A soft sample tube, 2 mm outside, runs along the inside of a machine's arm on its way to a moving nozzle. Two supports hold it there, 28 mm apart, so we need 1,200 a year. Each stands on the arm's upright web, stainless sheet 1.2 mm thick, which can be drilled or tapped. The web's inner face and the support's fixing point are the datum. A lid lies 9.5 mm above that point. Outside the web there is room for 5 mm.

The user lays the tube in from above with the lid off, without tools or threading, and it must not jump out as the nozzle pulls it to and fro. Allow for a careless tug of 5 N, up to 6 mm from the web. Drips of buffer and solvent will reach it.

Laying the tube in from above calls for an open hook, and at this size a bent wire is the whole part. It is 2 mm stainless, for the drips.

The wire runs 7 mm out from the web, measured to its axis, and turns up by 8.5 mm with a bend radius of 3 mm. Between web and upright there are 6 mm, ample for a 2 mm tube to lie loose and slide. The tip ends 1 mm under the lid, too little for the tube. The nozzle's pull can lift the tube right up against the lid, and a wire that turned up by only 7 mm would leave a gap of 2.5 mm there, 0.5 mm wider than the tube, which could then slip out.

The straight end carries an M2 thread, cut straight on the wire. It screws through the tapped web and stands out 2.2 mm behind it, enough for an M2 nut, 1.6 mm high, that fixes the hook pointing up.

A 5 N tug at 6 mm gives 30 N mm. On the thread's 1.5 mm root that is about 90 MPa, which the wire bears without bending.

CAD program (CadQuery, mm):

```python
"""Tube hook. Carries the sample tube along the arm; its M2 end screws into the arm's web, and a nut locks it."""

import cadquery as cq

HOOK_WIRE = 2
HOOK_REACH = 7
HOOK_RISE = 8.5  # ends 1 mm under the lid, too little for the tube to slip out
HOOK_BEND = 3
HOOK_THREAD = (-3.4, 0.8)

path = (
    cq.Workplane("XZ")
    .moveTo(HOOK_THREAD[0], 0)
    .lineTo(HOOK_REACH - HOOK_BEND, 0)
    .tangentArcPoint((HOOK_REACH, HOOK_BEND), relative=False)
    .lineTo(HOOK_REACH, HOOK_RISE)
    .wire()
)

hook = (
    cq.Workplane("YZ", origin=(HOOK_THREAD[0], 0, 0))
    .circle(HOOK_WIRE / 2)
    .sweep(path)
)

result = hook
```
